The sloping control panel of a fraction collector carries display and keys and lies flush in a recess of 238.7 x 95.7 mm. From its middle, x right, y up the slope:

- Display centre (-56.5, 3.5): frame 83 x 50, which reaches to 0.4 mm below the panel's front; board fixings on 88 x 65.
- Keys centre (71.5, 2): 4 x 4 silicone keys, 12.4 across at 16 pitch; board fixings on 32 x 32.
- The case has holes for M3 fixings from behind at (0, 38) and (±110, 38), and for M2.5 screws from the front at (0, -43.2) and (±114.7, -43.2).

Press-in standoffs for 4.2 mm holes carry both boards. A printed film covers the front, so nothing may stand proud. Users press with up to 6 N a key and wipe up buffer. It must be earthed. 600 a year.

The panel has to be flat, conductive and able to grip pressed-in standoffs and studs. Steel DC01, 1.5 mm thick, does all three. At 600 a year the laser cuts the many openings without a tool, and paint protects the face.

The blank is 238 x 95 mm, which leaves 0.35 mm all round in the recess. Its front edge has a 0.3 mm chamfer. The display's opening is 84 x 51 mm, so the frame stands inside the sheet with 0.5 mm round it. Sixteen 13 mm holes give the keys 0.3 mm all round and leave 3 mm of steel between them. Eight holes of 4.2 mm take the standoffs.

Three 3 mm holes along the upper edge take pressed studs, which leave the front smooth; one of them can carry the earth wire. The three lower screws sit in 5.6 mm countersinks, wide enough for a full M2.5 head. One sheet thickness, 1.5 mm, stays between each countersink and the edge, 0.3 mm of it chamfer.

CAD program (CadQuery, mm):

```python
"""Panel."""

import cadquery as cq

PANEL_W = 238
PANEL_H = 95
PANEL_T = 1.5
PANEL_CHAMFER = 0.3
PANEL_SCREW_HOLE = 3.5
PANEL_STUDS = [(x, 38) for x in (0, -110, 110)]
PANEL_SINK = 5.6
PANEL_SCREW_INSET = PANEL_SINK / 2 + PANEL_T  # one thickness of sheet stays beside each countersink
PANEL_SCREWS = [(k * (PANEL_W / 2 - PANEL_SCREW_INSET), PANEL_SCREW_INSET - PANEL_H / 2) for k in (-1, 0, 1)]  # the overlay covers most of each head
LCD_AT = (-56.5, 3.5)
LCD_HOLES = (88, 65)
LCD_BEZEL = (83, 50)
KEYS_AT, KEY_PITCH, KEY_HOLE = (71.5, 2), 16, 13


def grid(size, about=(0, 0)):
    return [(about[0] + i * size[0] / 2, about[1] + j * size[1] / 2) for i in (-1, 1) for j in (-1, 1)]


KEY_PLACES = [
    (KEYS_AT[0] + (i - 1.5) * KEY_PITCH, KEYS_AT[1] + (1.5 - j) * KEY_PITCH) for j in range(4) for i in range(4)
]


def panel_blank():
    window = (
        cq.Workplane("XY")
        .center(*LCD_AT)
        .rect(LCD_BEZEL[0] + 1, LCD_BEZEL[1] + 1)
        .extrude(PANEL_T)
        .edges("|Z")
        .fillet(0.6)
    )
    return (
        cq.Workplane("XY")
        .rect(PANEL_W, PANEL_H)
        .extrude(PANEL_T)
        .edges("|Z")
        .fillet(2)
        .faces(">Z")
        .edges()
        .chamfer(PANEL_CHAMFER)
        .cut(window)
    )


result = (
    panel_blank()
    .faces(">Z")
    .workplane(origin=(0, 0, 0))
    .pushPoints(KEY_PLACES)
    .hole(KEY_HOLE)
    .pushPoints(grid(LCD_HOLES, LCD_AT) + grid((2 * KEY_PITCH, 2 * KEY_PITCH), KEYS_AT))
    .hole(4.2)
    .pushPoints(PANEL_STUDS)
    .hole(3)
    .pushPoints(PANEL_SCREWS)
    .cskHole(PANEL_SCREW_HOLE, PANEL_SINK, 90)
)
```
